A vertical ball screw raises the upper body of a robot. At its foot, a pair of ball bearings must be held in line with the screw and against its thrust.

Requirements, measured from the screw's axis and from the base plate's top face:

- Two bearings, each 35 outside, 15 bore and 11 wide, occupy heights 3.5 to 25.5. A ring spigot of 35, with a 0.5 shim on it, clamps their outer rings from below. The 20 mm screw, with an 18 mm shoulder under it, continues upward.
- Thrust: up to 2,100 N, up or down.
- The base plate offers four M5 screws from below at ±19 forward and ±24 sideways, and a hole and a slot for 5 mm dowels at ±27 sideways.
- A cover strip lies against the front, 29.7 ahead of the axis, with M3 screws at ±12 sideways, 20 up.
- Room: 65 behind the axis and 100 high; 60 to each side, but only 36 from 12 ahead of the axis on.
- 50 a year.

The upward thrust has to pass from the outer rings into the block, so the 35 mm bore is blind: it runs 25.5 mm up from the foot and ends in a shoulder, with a 29 mm hole beyond for the screw. The shoulder's ring has 301 mm², so 2,100 N presses on it with 7 MPa. Above it 7.5 mm of metal remains, and each M5 screw takes 525 N.

These loads are low, so 6061 plate is enough. The block is milled in three set-ups. Bearing bore, dowel holes and foot face all open downward and can be cut from the same side, which keeps the screw square to the base.

The foot is 66 mm wide, which leaves 3.5 mm outside each dowel hole. Between the hole and the bore there are 7 mm, so pressing the dowels in does not squeeze the bearing seat. The dowels are pressed here and slip into the base plate. The front face stands 29.7 mm from the axis and takes the strip's two M3 threads, 7 mm deep.

CAD program (build123d, mm):

```python
"""Thrust block. Holds the screw's pair of bearings down on the shim and the ring spigot.

x is forward and z up. The screw's axis stands at x = 56, y = 0, and the base plate's top face lies at z = 332.
"""

import math
from types import SimpleNamespace as Sizes
from build123d import *

deck_z = 335
deck_wall = 3
top_z = deck_z - deck_wall
mast_front = 88
mast_top = 1352
rail_z = 450
screw_x = 56
cap_t = 10
foot_h = 33
fit = 0.02
lead_in = 0.4
pitch = {2: 0.4, 2.5: 0.45, 3: 0.5, 4: 0.7, 5: 0.8, 6: 1, 8: 1.25}
CUT = Mode.SUBTRACT


def grid(xs, ys):
    return [(x, y) for x in xs for y in ys]


def both(v):
    return (-v, v)


def top(z):
    """A face that looks up; its points are (x, y)."""
    return Plane.XY.offset(z)


def facing(way, at):
    """A face that looks along an axis. Points on it are given in the piece's other two coordinates, in the order x, y, z."""
    axis, sign = "XYZ".index(way[1]), 1 if way[0] == "+" else -1
    return Sizes(axis=axis, normal=Vector(*(sign * (k == axis) for k in range(3))), at=at)


def spots(face, points, height=0):
    """A place at each point of a face, with z pointing out of it."""
    if isinstance(face, Plane):
        return [face.location * Pos(u, v, height) for u, v in points]
    origins = [Vector(*p[:face.axis], face.at, *p[face.axis:]) for p in points]
    return [Plane(o + face.normal * height, z_dir=face.normal).location for o in origins]


def rounds(face, points, d, low, high, mode=Mode.ADD):
    with Locations(*spots(face, points, (low + high) / 2)):
        Cylinder(d / 2, abs(high - low), mode=mode)


def holes(face, points, d, depth):
    rounds(face, points, d, -depth, 0, CUT)


def tapped(face, points, m, depth):
    """Blind threads, drilled three pitches deeper."""
    holes(face, points, m, depth)
    holes(face, points, round(m - pitch[m], 1), depth + 3 * pitch[m])


def seat(face, points, d, depth):
    """A locating bore with its lead-in."""
    holes(face, points, d, depth)
    with Locations(*spots(face, points, -lead_in / 2)):
        Cone(d / 2, d / 2 + lead_in, lead_in, mode=CUT)


def outline(points, radius=0):
    """A polygon with round corners, as a sketch; a third number is that corner's own radius."""
    area = sum(a[0] * b[1] - b[0] * a[1] for a, b in zip(points, [*points[1:], points[0]]))
    points = list(points) if area > 0 else [points[0], *points[:0:-1]]
    corners = []
    for k, p in enumerate(points):
        here, r = Vector(*p[:2]), p[2] if len(p) > 2 else radius
        a, b = ((Vector(*q[:2]) - here).normalized() for q in (points[k - 1], points[(k + 1) % len(points)]))
        half = math.acos(max(a.dot(b), -1)) / 2
        corners.append([here + a * (r / math.tan(half)), here + (a + b).normalized() * (r / math.sin(half) - r), here + b * (r / math.tan(half))] if r else [here])
    edges = []
    for corner, following in zip(corners, [*corners[1:], corners[0]]):
        if len(corner) > 1:
            edges.append(Edge.make_three_point_arc(*corner))
        if (following[0] - corner[-1]).length > 1e-6:
            edges.append(Edge.make_line(corner[-1], following[0]))
    return Face(Wire(edges))


def rectangle(x0, x1, y0, y1, radius=0):
    return outline([(x0, y0), (x1, y0), (x1, y1), (x0, y1)], radius)


def prism(sketch, axis, low, high, mode=Mode.ADD):
    """A sketch in the other two coordinates, extruded along an axis."""
    plane = {"X": Plane.YZ.offset(low), "Y": Plane.XZ.offset(-high), "Z": Plane.XY.offset(low)}[axis]
    return extrude(plane * sketch, amount=high - low, dir=plane.z_dir, mode=mode)


bell_screws = [(screw_x + x, y) for x, y in grid(both(19), both(24))]
mast_dowel_d = 5
thrust_dowels = grid([screw_x], both(27))
strip_t = 2.28
strip_x = mast_front - strip_t
strip_screws = grid(both(12), (top_z + 20, mast_top + cap_t / 2))
shim_t = 0.5
thrust_z = top_z + 25 + shim_t

with BuildPart() as p:
    prism(rectangle(screw_x - 30, strip_x, -33, 33, 3), "Z", top_z, top_z + foot_h)
    seat(facing("-Z", top_z), [(screw_x, 0)], 35, thrust_z - top_z)
    holes(top(top_z + foot_h), [(screw_x, 0)], 29, foot_h)
    tapped(facing("-Z", top_z), bell_screws, 5, 12)
    holes(facing("-Z", top_z), thrust_dowels, mast_dowel_d - fit, 10)
    tapped(facing("+X", strip_x), [(y, z) for y, z in strip_screws if z < rail_z], 3, 7)

result = p.part
```
